A wire basket that stores coiled cable hangs on the side of a steel column, and this part carries it. The basket has a 50.5 mm bore, is 100 mm wide and sits flat against the 6 mm wall; a 5 mm thick, 70 mm washer with an M12 × 25 bolt keeps it on at the outer end, and a person may pull on the cable there with 300 N. One goes on each machine, 25 a year.

The basket sets the diameter, not the load: 300 N on 100 mm bends a 50 mm bar with only 2.4 MPa. Fifty millimetres of S235 bright bar fits the 50.5 mm bore with no turning outside, and 100 mm of length brings the washer up to the basket's outer face.

The pin is welded to the wall. An ordinary fillet weld would stand out round its foot and hold the basket off, so the foot has a 5 mm chamfer that takes the weld inside the pin's own diameter. The outer end has a 1 mm chamfer to guide the basket on.

The M12 thread is 24 mm deep. The bolt reaches 20 mm into it past the washer.

The model, in FreeCAD:

```python
"""Reel pin."""

import FreeCAD as App
import Part
from FreeCAD import Vector

REEL_PIN_D = 50
REEL_PIN_L = 100
PITCH = {3: 0.5, 4: 0.7, 6: 1, 8: 1.25, 10: 1.5, 12: 1.75, 16: 2, 20: 2.5}
CORE = {3: 2.5, 4: 3.3, 6: 5, 8: 6.8, 10: 8.5, 12: 10.2, 16: 14, 20: 17.5}


def chamfered(shape, z, size):
    """The shape with its round edge at height z chamfered."""
    return shape.makeChamfer(size, [e for e in shape.Edges if abs(e.CenterOfMass.z - z) < 1e-4])


def sink(shape, d, depth, top):
    return shape.cut(Part.makeCylinder(d / 2, depth, top - Vector(0, 0, depth)))


def drill_depth(d, depth):
    return depth + 2 * PITCH[d]


def blind_thread(shape, d, depth, top):
    shape = sink(shape, d, depth, top)
    return sink(shape, CORE[d], drill_depth(d, depth), top)


REEL_PIN_THREAD = 24

pin = Part.makeCylinder(REEL_PIN_D / 2, REEL_PIN_L)
pin = chamfered(pin, 0, 5)
pin = chamfered(pin, REEL_PIN_L, 1)
pin = blind_thread(pin, 12, REEL_PIN_THREAD, Vector(0, 0, REEL_PIN_L))

result = pin
Part.show(result)
```
